Tools bolt to the end of a robot arm through this piece, which hangs on a force sensor and on nothing else. Heights count from the tool face, up into the arm.

- Tool side, ISO 9409-1-80-6-M8: six M8 threads on an 80 mm circle from 30°, a Ø50 H7 recess 6 mm deep, and a Ø8 H7 pin hole at 180°.
- The usual gripper uses a second pattern: four M5 screws on a 59 mm circle from 45°, reaching 9 mm in, and a Ø4 pin at 22.5°, reaching 5 mm in.
- Sensor hub: Ø50, end face at 16 mm, with six M5 threads on a 36 mm circle from 0°.
- The arm's skirt, Ø100 outside and Ø92 inside, ends at 6.4 mm. Any contact would falsify the sensor.
- A hose and wires pass through the middle, within Ø20.
- Load: 107 N·m about any axis.
- Quantity: 120 a year.

The standard fixes the tool face, so the work lies in fitting the sensor's screws behind it. The recess floor is at 6 mm and the hub's face at 16, which leaves a 10 mm web. M5 cap heads go into counterbores and end 0.3 mm below the floor, out of the way of a tool's spigot, with 4.7 mm of metal under them. The worst screw pulls 4 × 107 / (6 × 0.036) = 2 kN.

A collar rises 2 mm round the hub and centres it, so the piece is 18 mm thick.

Outside, a 6 mm lip matches the skirt's Ø100. Above it a Ø91.2 spigot reaches into the skirt. The gap is 0.4 mm both ways: a labyrinth that keeps out coarse dust but isn't a seal. M8 threads that ran right through would defeat it: the usual gripper covers only Ø71 of the tool face, so all six would stay open beside it, over 6 mm wide, straight into the skirt. They are therefore blind, with 12 mm of thread in holes drilled 14.5 mm deep, which leaves about 1.5 mm over the drill's point.

It is turned from 6061 bar, drilled, tapped and reamed.

The part in CadQuery (millimetres):

```python
"""Tool flange."""

import cadquery as cq

TOOL_DOWN = 154.3
EDGE = 0.5  # lead-in on every turned edge
SLIP = 0.04
SEAT = 0.02
PITCH = {3: 0.5, 4: 0.7, 5: 0.8, 6: 1, 8: 1.25, 10: 1.5, 12: 1.75}
CLEAR = {3: 3.4, 4: 4.5, 5: 5.5, 6: 6.6, 8: 9, 10: 11, 12: 13.5}
COUNTERBORE = {3: 6, 4: 8, 5: 9.5, 6: 11, 8: 15, 10: 18, 12: 20}
SUNK = 0.3  # a screw's head lies so far under the face around it
REGISTER = 2  # depth of the recess that centres the sensor's hub
SKIRT_D = 100  # outside of the arm's skirt
WRIST_CROSS = 92
TOOL_Z = WRIST_CROSS - TOOL_DOWN
FLANGE_LIP, FLANGE_T, TOOL_WALL, TOOL_GAP = 6, 18, 4, 0.4
ISO_PCD, ISO_THREAD, ISO_HOLES, ISO_RECESS, ISO_PIN = 80, (8, 12), 6, (50, 6), (8, 8)  # ISO 9409-1-80-6-M8
SENSOR_HUB = 50
SENSOR_BORE = 20
HUB_PCD = 36
HUB_SCREW = (5, 12)
SENSOR_SCREWS = 6
COUPLING_PCD = 59
COUPLING_SCREW = (5, 25)
COUPLING_SCREWS = 4
COUPLING_THREAD = 11
COUPLING_PIN = (4, 10)
FLUTES = 8


def tap_drill(d):
    return round(d - PITCH[d] + 0.01, 1)


def drilled_depth(d, thread):
    return thread + 2 * PITCH[d]


def tool_face():
    """The plane of the tool face, whose z points up into the flange."""
    return cq.Workplane("XY", origin=(0, 0, TOOL_Z))


def bored(part, pcd, count, start, d, depth):
    """Holes of that depth on a bolt circle in the tool face."""
    return part.cut(tool_face().polarArray(pcd / 2, start, 360, count).circle(d / 2).extrude(depth))


def tapped(part, pcd, count, start, d, thread):
    """Blind threads on a bolt circle in the tool face."""
    part = bored(part, pcd, count, start, d, thread)
    return bored(part, pcd, count, start, tap_drill(d), drilled_depth(d, thread))


def is_outer_corner(edge):
    """Whether a turned edge lies on an end face, the rim or the bore."""
    on_end = abs(edge.Center().z - TOOL_Z - FLANGE_T / 2) > FLANGE_T / 2 - 0.01
    return on_end or round(edge.radius(), 3) in (SENSOR_BORE / 2, SKIRT_D / 2)


HUB_SCREW_Z = TOOL_Z + ISO_RECESS[1] + HUB_SCREW[0] + SUNK  # the heads lie under the recess's floor


def make_tool_flange():
    """ISO 9409-1-80-6-M8; the 59 mm circle takes the usual gripper. The tool face lies at z = -62.3, and z runs up into the arm."""
    spigot, (recess, depth) = SKIRT_D - 2 * (TOOL_WALL + TOOL_GAP), ISO_RECESS
    flange = (
        tool_face().circle(SKIRT_D / 2).extrude(FLANGE_LIP)
        .union(tool_face().circle(spigot / 2).extrude(FLANGE_T))
        .cut(tool_face().circle(recess / 2).extrude(depth))
        .faces(">Z").workplane(origin=(0, 0, 0))
        .cboreHole(SENSOR_BORE, SENSOR_HUB + SLIP, REGISTER)
    )
    flange = flange.edges("%CIRCLE").filter(is_outer_corner).chamfer(EDGE)

    flange = tapped(flange, ISO_PCD, ISO_HOLES, 30, *ISO_THREAD)  # blind, so that no dust gets through into the skirt
    flange = bored(flange, ISO_PCD, 1, 180, *ISO_PIN)
    flange = tapped(flange, COUPLING_PCD, COUPLING_SCREWS, 45, COUPLING_SCREW[0], COUPLING_THREAD)
    flange = bored(flange, COUPLING_PCD, 1, 180 / FLUTES, COUPLING_PIN[0] - SEAT, COUPLING_PIN[1] / 2 + 2)
    flange = bored(flange, HUB_PCD, SENSOR_SCREWS, 0, CLEAR[HUB_SCREW[0]], FLANGE_T)
    flange = bored(flange, HUB_PCD, SENSOR_SCREWS, 0, COUNTERBORE[HUB_SCREW[0]], HUB_SCREW_Z - TOOL_Z)
    return flange


result = make_tool_flange()
```
